Datum: floor z = 0, centre of the turning disc x = y = 0, hose toward +x.

- Job: carries a pool cleaner's head on the floor, lets 60 L/min in from all round, and keeps the disc on while it turns.
- Disc: soft hub, 97.2 mm bore, 126 mm outside, from z 11.5 to 16.5; fitted from below.
- Head's flange: z 39.5 to 42.5, with an inlet plate under it from z 37.5. Outline (x, ±y): 63,0; 61,36; 21,53; -19,50; -48,23; -48.5,0. Tabs stand out 4 mm in front of x 48, and over 32 mm at the back.
- Head's tube: 74 mm across where it passes the rim, rises at 40 degrees toward +x from (15, 0, 46).
- Load: 41 N hose pull along that tube, 26 N of it lifting the front.
- Stones of 8 mm must enter.
- Grips the floor; the owner takes it off by hand.
- Chlorinated water, sun. 30,000 a year.

It has to grip the floor, let a hub over its sole and come off a flange by hand, so it is soft: TPU, injection moulded, with slides round the outside. With the slides open the rim can spread, and its lip strips off the tool.

The neck is 96 mm across, 0.6 mm clear of the hub all round. The sole below is 108 mm, so the hub stretches 11% to pass and then stays on. Two posts end at z 18.5 over the hub, 2 mm clear of it, and stop it climbing.

Seven slots are 8.5 mm high and 12 mm wide at the roof; the one toward the hose is 30 x 12 mm. All pass an 8 mm stone. Together they give about 1,300 mm², so the water enters at under 0.8 m/s.

The lip over the flange is 3.5 mm thick. Its groove takes the front tab round both corners, where the hose lifts.

The part in CadQuery (millimetres):

```python
"""Footpad."""

import math
import cadquery as cq

DRAFT = math.tan(math.radians(1))
TILT = 40
AXIS_AT = (15, 0, 46)
TUBE = cq.Location(AXIS_AT, (0, 90 - TILT, 0))
HUB_Z0 = 11.5
OPENING = [(63, 0), (61, 36), (21, 53), (-19, 50), (-48, 23), (-48.5, 0)]
RIM_W, RIM_Z0, RIM_Z1 = 10.5, 34, 46
PLATE_Z0, FLANGE_Z0, FLANGE_Z1 = 37.5, 39.5, 42.5
LIP, FRONT_TAB_X, REAR_TAB_W = 4, 48, 32  # the tabs of the body's flange reach so far under the rim
NECK_R, NECK_WALL = 48, 4.5
SOLE_R0, SOLE_R, SOLE_H = 47, 54, HUB_Z0 - 1
SLOTS, SLOT, MAIN_SLOT, SLOT_SIDE = 8, (12, 8.5), (30, 12), 20  # width at the roof, height; lean of the sides
POST_X, POST_W, POST_Y, POST_Z = 12, 15, 60.5, 18
NOTCH_AT, NOTCH_SIZE = (63, 48), (6, 9)
SHANK = [(-85, 15, 37.2, 37.2, 0), (23, 15, 36.4, 36.4, 0)]


def revolved(points):
    """A solid from (radius, z) points, revolved about Z."""
    return cq.Workplane("XZ").polyline(points).close().revolve(360, (0, 0, 0), (0, 1, 0))


def outline(corners, inset=0.0):
    """A closed wire in XY through anticlockwise (x, y, radius) corners, moved in by inset."""
    points = [cq.Vector(*c[:2]) for c in corners]
    arcs = []
    for k, corner in enumerate(corners):
        a = (points[k] - points[k - 1]).normalized()
        b = (points[(k + 1) % len(points)] - points[k]).normalized()
        turn = math.atan2(a.cross(b).z, a.dot(b))
        inward = cq.Vector(-a.y - b.y, a.x + b.x).normalized()
        at = points[k] + inward * (inset / math.cos(turn / 2))
        radius = max(corner[2] - math.copysign(1, turn) * inset, 0.3) if corner[2] else 0
        reach, rise = radius * abs(math.tan(turn / 2)), math.copysign(radius, turn) * (1 / math.cos(turn / 2) - 1)
        arcs.append((at - a * reach, at + inward * rise, at + b * reach))
    edges = []
    for corner, arc, following in zip(corners, arcs, arcs[1:] + arcs[:1]):
        edges += [cq.Edge.makeThreePointArc(*arc)] if corner[2] else []
        edges.append(cq.Edge.makeLine(arc[2], following[0]))
    return cq.Wire.assembleEdges(edges)


def foot_outline(grow, radius=0):
    """The rim's opening, grown outward."""
    half = [(x, y, radius if y else 0) for x, y in OPENING]
    return outline(half + [(x, -y, r) for x, y, r in half[-2:0:-1]], -grow)


def foot_block(grow, radius, z0, z1):
    """The grown opening as a solid from z0 to z1."""
    return cq.Workplane("XY").add(foot_outline(grow, radius)).toPending().extrude(z1 - z0).translate((0, 0, z0))


def flange():
    """The body's flange: the rim's opening, and two tabs under its lip. The front one, which the hose lifts, runs round both corners."""
    end_x = FRONT_TAB_X + POST_Y * DRAFT
    thickness = FLANGE_Z1 - FLANGE_Z0
    front_tab = (
        cq.Workplane("XY", origin=(0, 0, FLANGE_Z0))
        .polyline([(FRONT_TAB_X, 0), (end_x, -POST_Y), (2 * NECK_R, -POST_Y), (2 * NECK_R, POST_Y), (end_x, POST_Y)])
        .close()
        .extrude(thickness)
    )
    rear_tab = (
        cq.Workplane("XY", origin=(*OPENING[-1], FLANGE_Z0))
        .rect(4 * LIP, REAR_TAB_W)
        .extrude(thickness)
    )
    within = foot_block(LIP, 2, FLANGE_Z0, FLANGE_Z1)
    return (
        foot_block(0, 2, FLANGE_Z0, FLANGE_Z1)
        .union(front_tab.intersect(within))
        .union(rear_tab.intersect(within))
    )


def sole_slots():
    """The ways in through the sole. The main one leads, on the hose's side."""
    slots = cq.Workplane("XY")
    for k in range(SLOTS):
        width, height = SLOT if k else MAIN_SLOT
        top = width / 2
        bottom = top + (height + 1) * math.tan(math.radians(SLOT_SIDE))
        slot = (
            cq.Workplane("YZ", origin=(NECK_R - 12, 0, 0))
            .polyline([(-bottom, -1), (bottom, -1), (top, height), (-top, height)])
            .close()
            .extrude(SOLE_R - NECK_R + 14)
            .rotate((0, 0, 0), (0, 0, 1), k * 360 / SLOTS)
        )
        slots = slots.union(slot) if k else slot
    return slots


def tube_relief():
    """Where the rim makes room for the body's tube."""
    above = cq.Workplane("XY", origin=(0, 0, FLANGE_Z0 + 1)).box(300, 300, 100, centered=(True, True, False))
    return cq.Workplane(cq.Plane(TUBE)).circle(SHANK[-1][2] + 0.8).extrude(70).intersect(above)


rim = foot_block(RIM_W, 1, RIM_Z0, RIM_Z1).edges(">Z").fillet(4).edges("<Z").fillet(2.5)

bore_r = NECK_R - NECK_WALL
foot = rim.union(
    revolved([(0, 0), (SOLE_R - 3, 0), (SOLE_R, 4), (SOLE_R, SOLE_H - 0.5), (NECK_R, SOLE_H), (NECK_R, RIM_Z0 + 1), (0, RIM_Z0 + 1)])
)
# The posts keep the disc's hub down in its track.
posts = (
    cq.Workplane("XZ", origin=(POST_X, 0, POST_Z))
    .rect(POST_W, RIM_Z0 + 3 - POST_Z, centered=(True, False))
    .extrude(POST_Y, both=True, taper=0.6)
)
foot = foot.union(posts).cut(
    revolved([(0, 0), (SOLE_R0 + 1, 0), (SOLE_R0, 4), (bore_r - 0.3, SOLE_H - 1), (bore_r + 0.3, PLATE_Z0 + 1), (0, PLATE_Z0 + 1)])
)
# The recess takes the inlet plate and the body's flange, whose tabs are worked in under the lip.
recess = cq.Solid.makeLoft(
    [
        foot_outline(0.02).moved(cq.Location((0, 0, PLATE_Z0))),
        foot_outline(0.2).moved(cq.Location((0, 0, RIM_Z1 + 1))),
    ],
    True,
)
foot = foot.cut(cq.Workplane(obj=recess)).cut(flange()).cut(tube_relief())
notches = (
    cq.Workplane("XY", origin=(0, 0, RIM_Z0 - 1))
    .pushPoints([(NOTCH_AT[0], side * NOTCH_AT[1]) for side in (1, -1)])
    .box(*NOTCH_SIZE, RIM_Z1, centered=(True, True, False))
)
pocket_sketch = (
    cq.Sketch()
    .push([(POST_X, NECK_R + 0.7), (POST_X, -NECK_R - 0.7)])
    .rect(POST_W - 7, 6)
    .reset()
    .vertices()
    .fillet(1.5)
)
pockets = (
    cq.Workplane("XY", origin=(0, 0, PLATE_Z0 + 1))
    .placeSketch(pocket_sketch)
    .extrude(POST_Z + 4 - PLATE_Z0 - 1, taper=1)
)
foot = foot.cut(notches).cut(pockets).cut(sole_slots())

result = foot
```
